Cuts grass at the end of a spinning carrier, two per mower. It swings freely on a pivot so that it can fold back when it meets a stone. Datum: the pivot's axis, 190 mm from the cutter's axis.

- Pivot: a 26 mm hardened bush, 4.6 mm long, between the carrier above and a 36 mm flange below.
- The cut is 550 mm across, measured at the outermost point.
- 3,000 rpm, clockwise seen from above.
- The mower advances at up to 0.75 m/s.
- Nothing stands in the way of a full swing under the carrier.
- It has to survive stones, sand and its own centrifugal pull.
- The owner replaces it as a wearing part. First fitting takes 1,200 a year.

Sand wears the edge and stones bend it, so I take 4 mm wear steel of 450 HB, which needs no hardening afterwards. The blank is laser cut and the edge ground.

It is 50 mm wide and reaches 83.9 mm beyond the pivot, which puts its outer corners at exactly 275 mm from the cutter's axis. Only the outer 55 mm are sharpened. Each knife advances 0.75 / 100 = 7.5 mm per pass, so that is ample. The 30° bevel is ground from above, which leaves the edge at the bottom, with a 0.4 mm land against chipping.

The 26.6 mm hole and 4 mm thickness leave 0.6 mm of play in diameter and in height, so it swings freely. With 0.143 kg at 224 mm radius it pulls 3.2 kN. Beside the hole 23.4 x 4 mm remain: 34 MPa. The heel is rounded to 20 mm.

The part in CadQuery (millimetres):

```python
"""Knife. Its leading edge, at -y, is ground from above."""

import math
import cadquery as cq

CUT_D = 550
KNIFE_AT, KNIFE_T, KNIFE_W, KNIFE_HEEL, KNIFE_EDGE, KNIFE_BEVEL, KNIFE_LAND = 190, 4, 50, 25, 55, 30, 0.4
KNIFE_TIP = math.sqrt((CUT_D / 2) ** 2 - (KNIFE_W / 2) ** 2) - KNIFE_AT
KNIFE_BUSH_D = 26
KNIFE_PLAY = 0.6

knife = (
    cq.Workplane("XY", origin=(-KNIFE_HEEL, 0, 0))
    .box(KNIFE_HEEL + KNIFE_TIP, KNIFE_W, KNIFE_T, centered=(False, True, False))
    .edges("|Z and <X")
    .fillet(20)
    .faces(">Z")
    .workplane(origin=(0, 0, 0))
    .hole(KNIFE_BUSH_D + KNIFE_PLAY)
)

bevel = (
    cq.Workplane("YZ", origin=(KNIFE_TIP - KNIFE_EDGE, -KNIFE_W / 2, KNIFE_LAND))
    .polyline([(0, 0), (KNIFE_T / math.tan(math.radians(KNIFE_BEVEL)), KNIFE_T), (0, KNIFE_T)])
    .close()
    .extrude(KNIFE_EDGE)
)

result = knife.cut(bevel)
```
